The emptying motor in a robot vacuum's dock is loud, and its exhaust leaves through a field of small holes in each side wall. Each pad stands upright between motor and holes to soak up noise while the air still gets out. It stands on the motor deck between two low rails that rise 12 mm and are about 7.4 mm apart at the foot; the outer one is 46 mm long. The hole field is 58 mm wide and 64 mm high, centred 54 mm above the deck. The side wall is about 11 mm from the inner rail's face. There is room for 70 mm of width and 105 mm of height. The air is warm and carries fine dust from the motor's brushes. At two a dock, 120,000 are needed a year.

The pad must absorb sound and still breathe, so I use open-cell foam. It stands in the exhaust of a mains motor whose brushes spark, so it must be a flame-retardant grade, UL 94 HF-1. The pad and its spacer strip are flat pieces, which steel rule dies cut from sheet with almost no tooling.

At 8 mm thick it is pinched by the rails, and its adhesive holds its foot there. About 3 mm is left in front of the wall, so that the air can spread behind the pad and reach all the holes. A strip of the same foam, 3 mm thick, 6 mm wide and 64 mm long, is glued up the middle of its wall side and keeps this gap. Without it, 80 mm of the pad stand free above the rails, and with a foam modulus of about 0.1 N/mm² some 3 Pa, the pressure of air at little over 2 m/s, bends its top onto the wall, where it covers the holes. The strip ends 14 mm short of the pad's foot and top, so it clears the outer rail whichever end is up. It covers about a tenth of the hole field.

The pad is 92 mm high and covers the full height of the hole field, which ends 86 mm above the deck. It is 50 mm wide against the field's 58 mm, so a strip of 4 mm on each side stays open and the exhaust isn't forced through the foam alone. Some noise escapes there too; how much is to be tested. The corners are rounded to 3 mm.

CAD program (build123d, mm):

```python
"""Sound pad, drawn lying flat: x is its width, y its height and z its thickness. The origin is the middle of its motor side."""

import math
from build123d import *

ADD = Mode.ADD
SOUND_PAD = (8, 50, 92)
SPACER = (3, 6, 64)  # a glued strip of the same foam that holds the pad off the wall; it clears the outer rail either way up


def tiles(size, *places, r=0):
    with BuildSketch() as outline:
        with Locations(*(places or [(0, 0)])):
            RectangleRounded(*size, r) if r else Rectangle(*size)
    return outline.sketch


PLANES = {"z": (Plane.XY, 1), "x": (Plane.YZ, 1), "y": (Plane.XZ, -1)}


def slab(outline, start, end, mode=ADD, along="z", draft=0):
    """An extrusion."""
    plane, sense = PLANES[along]
    way = plane.z_dir * sense * math.copysign(1, end - start)
    extrude(plane.offset(sense * start) * outline, amount=abs(end - start), dir=way, taper=draft, mode=mode)


def sound_pad_outline():
    return tiles(SOUND_PAD[1:], r=3)


with BuildPart() as sound_pad:
    slab(sound_pad_outline(), 0, SOUND_PAD[0])
    slab(tiles(SPACER[1:]), SOUND_PAD[0], SOUND_PAD[0] + SPACER[0])

result = sound_pad.part
```
